A vertical ball screw turns behind a plate; the slide that it lifts runs in front. This piece joins the two through a slot.

Datum: the screw's axis, at the top of the nut's flange. Minus x is inboard, minus y is forward.

- Nut: body 24 mm in diameter and 30 mm long, above the flange; four M4 screws on a 32 mm circle, from below.
- Plate: y = −33 to −48. Slot: x = −29 to −11. In front of it, guide blocks come out to x = −25.5.
- Slide: rear face at y = −61, with M4 screws at x = −19, heights 7 and 23 mm.
- Two limit switches, faces at y = −22.5 and x = 0 to 12, must sense this piece from 1 mm.
- A cable saddle needs an M4 thread underneath at x = −19, y = −40.
- Load: 90 N of weight. The motor can give 720 N, and 2,150 N if the slide jams.
- Room: 25 mm outboard, 30 mm behind. One a year.

A block round the nut and a blade through the slot make up this piece, milled in one from aluminium 6061-T6 so that no joint lies between them.

The blade is 10 mm thick, from x = −24 to −14. It clears the slot by 5 and 3 mm and the guide blocks by 1.5 mm. Its height of 30 mm matches the nut's body and works against the lift force. It bends most at the slide, 61 mm from the screw's axis: beside the two threads a jam gives 2,150 × 61 / 1,390 = 94 MPa, and the motor's 720 N gives 32 MPa. Standing 19 mm beside the screw's axis, the blade is also twisted: a jam adds 2,150 × 19 / 801 = 51 MPa of shear in the middle of its wide faces and 38 MPa at its top and bottom. With the bending that makes about 115 MPa, under half of the alloy's yield strength of at least 240 MPa.

The block's front face is flat at y = −21.5, which sets the switches' 1 mm gap. An inside radius of 7 mm leads into the blade. The nut's seat is 24.03 mm, bored from the flange side together with its threads.

The weak point is the joint to the slide. Two M4 screws, 16 mm apart and 19 mm beside the ball screw, hold about 470 N by friction. That is enough for the 90 N of weight but not for the motor's 720 N, so the drive's torque must be limited.

The part in build123d (millimetres):

```python
"""Nut carrier."""

import math
from build123d import *

X, Y, Z = Vector(1, 0, 0), Vector(0, 1, 0), Vector(0, 0, 1)
PITCH = {3: 0.5, 4: 0.7, 5: 0.8, 6: 1, 8: 1.25}
EASY = 0.03
LEAD_IN = 0.5
BACK_T = 15
TIE_TAP = 10.5
CARRIER_TIE_Y = -40
LIFT_BLOCK_H = 13
SCREW_X = 126
SCREW_Y = 48
NUT_D = 24
NUT_BOLTS = 32
CARRIER_H = 30
CARRIER_W = 42
BLADE_X = 107
BLADE_T = 10
BLADE_SCREW_Z = (7, 23)
LIMIT_T = 10.5
LIMIT_GAP = 1  # from a limit switch's face to the aluminium nut carrier


def seats(points, way, sink=0):
    """Places whose -z points along way, sunk so far below each point."""
    across = X if abs(way.X) < 0.9 else Y
    return [Plane(Vector(p) + way * sink, x_dir=across, z_dir=-way).location for p in points]


def circle_of(d, count=4, start=45):
    return [(d / 2 * math.cos(math.radians(start + 360 * k / count)), d / 2 * math.sin(math.radians(start + 360 * k / count))) for k in range(count)]


def rods(d, points, way, length, sink=0, mode=Mode.ADD):
    with Locations(*seats(points, way, sink)):
        Cylinder(d / 2, length, align=(Align.CENTER, Align.CENTER, Align.MAX), mode=mode)


def drill(d, points, way, depth, sink=0):
    rods(d, points, way, depth, sink, Mode.SUBTRACT)


def taper(d, small, points, way):
    """A 90 degree countersink from d down to small."""
    with Locations(*seats(points, way)):
        Cone(small / 2, d / 2, (d - small) / 2, align=(Align.CENTER, Align.CENTER, Align.MAX), mode=Mode.SUBTRACT)


def bore(d, points, way, depth):
    """A seat with its lead-in."""
    drill(d, points, way, depth)
    taper(d + 2 * LEAD_IN, d, points, way)


def tap(m, points, way, depth):
    """A blind thread over its deeper tap hole."""
    drill(m, points, way, depth)
    drill(round(m - PITCH[m], 1), points, way, depth + 2.5 * PITCH[m])


def outline(plane, corners):
    """A sketch through corners (u, v) or (u, v, radius)."""
    with BuildSketch(plane) as sketch:
        Polygon(*[c[:2] for c in corners], align=None)
        for u, v, radius in [c for c in corners if len(c) == 3]:
            fillet(sketch.vertices().sort_by_distance((u, v, 0))[0], radius)
    return sketch.sketch


def flat(points, z):
    return [(u, v, z) for u, v in points]


TO_BACK_PLATE = BACK_T - SCREW_Y

inner, outer, tip, half = BLADE_X - BLADE_T / 2 - SCREW_X, BLADE_X + BLADE_T / 2 - SCREW_X, -LIFT_BLOCK_H - SCREW_Y, CARRIER_W / 2
target = TO_BACK_PLATE + LIMIT_T + LIMIT_GAP
with BuildPart() as carrier:
    extrude(outline(Plane.XY, [(inner, tip), (outer, tip), (outer, target, 7), (half, target), (half, half), (inner, half)]), CARRIER_H, dir=Z)
    bore(NUT_D + EASY, [(0, 0, 0)], Z, CARRIER_H)
    tap(4, flat(circle_of(NUT_BOLTS), 0), Z, 12)
    tap(4, [(BLADE_X - SCREW_X, tip, z) for z in BLADE_SCREW_Z], Y, 12)
    tap(4, [(BLADE_X - SCREW_X, CARRIER_TIE_Y, 0)], Z, TIE_TAP)

result = carrier.part
```
